Behind a field rover's stern plate, a pair of ears holds the upper link of its category 1 tool hitch. The link's eye is 44 mm wide and turns on a 19 mm pin, 42 mm behind the plate. Without a tool, the link must come to rest 16° below level. At 52 mm from the pin its shaft is 24 mm thick, and a second 19 mm pin can support it there from below. A tool whose weight hangs well back pulls on the link with about 1.5 kN. Mud and rain reach the ears, and people handle the pins often. Eighty ears are needed a year.

Each ear is a flat S355 plate, 10 mm thick, welded to the stern by its front edge, which is 98 mm long. At 0.75 kN an ear the stress is trivial. The thickness is there for pin wear and for knocks while a tool is being coupled.

One plate carries both pins, so their spacing is cut and never measured at welding. The resting pin must touch the underside of the sloping shaft. Its centre is therefore 12 + 9.5 mm square to the link's line, which puts it 44 mm behind the main pin and 35 mm below it. Both holes are 19.3 mm, loose enough to push a pin in by hand.

The outline wraps the two holes with at least 12 mm of steel and slopes back to its long foot. It is laser-cut, then tumbled to take the edge off for the operator's hands.

The part in CadQuery (millimetres):

```python
"""Top link ear."""

from math import cos, radians, sin
import cadquery as cq

DECK_END = 1087
DECK_GAP = 5  # to the stern plate; shell and deck cover grow into it in the sun
STERN_Y = DECK_END + DECK_GAP
STERN_T = 8
TOP_LINK_AT, TOP_LINK_PIN, TOP_LINK_ANGLE = (1142, 775), 19, -16  # ISO 730 category 1 upper pin; the link rests below its lowest angle in work
TOP_EAR_T = 10


def polar(r, angle, about=(0, 0)):
    return about[0] + r * cos(radians(angle)), about[1] + r * sin(radians(angle))


STERN_BACK = STERN_Y + STERN_T
PIN_PLAY = 0.3


def ear(corners, thickness, hole, holes=((0, 0),)):
    """A plate through (x, y) or (x, y, corner radius), with pin holes."""
    lug = (
        cq.Workplane("XY", origin=(0, 0, -thickness / 2))
        .polyline([c[:2] for c in corners])
        .close()
        .extrude(thickness)
    )
    for c in corners:
        if len(c) > 2:
            lug = lug.edges("|Z").edges(cq.selectors.NearestToPointSelector((c[0], c[1], 0))).fillet(c[2])
    return lug.pushPoints(holes).circle(hole / 2).cutBlind(thickness)


TOP_REST = polar(12 + TOP_LINK_PIN / 2, TOP_LINK_ANGLE - 90, polar(52, TOP_LINK_ANGLE))  # the second pin, on which the top link rests without a tool

reach = TOP_LINK_AT[0] - STERN_BACK

result = ear([(-reach, -70), (TOP_REST[0] + 22, TOP_REST[1] - 22, 18), (TOP_REST[0] + 22, 4, 14), (0, 28, 20), (-reach, 28)], TOP_EAR_T, TOP_LINK_PIN + PIN_PLAY, ((0, 0), TOP_REST))
```
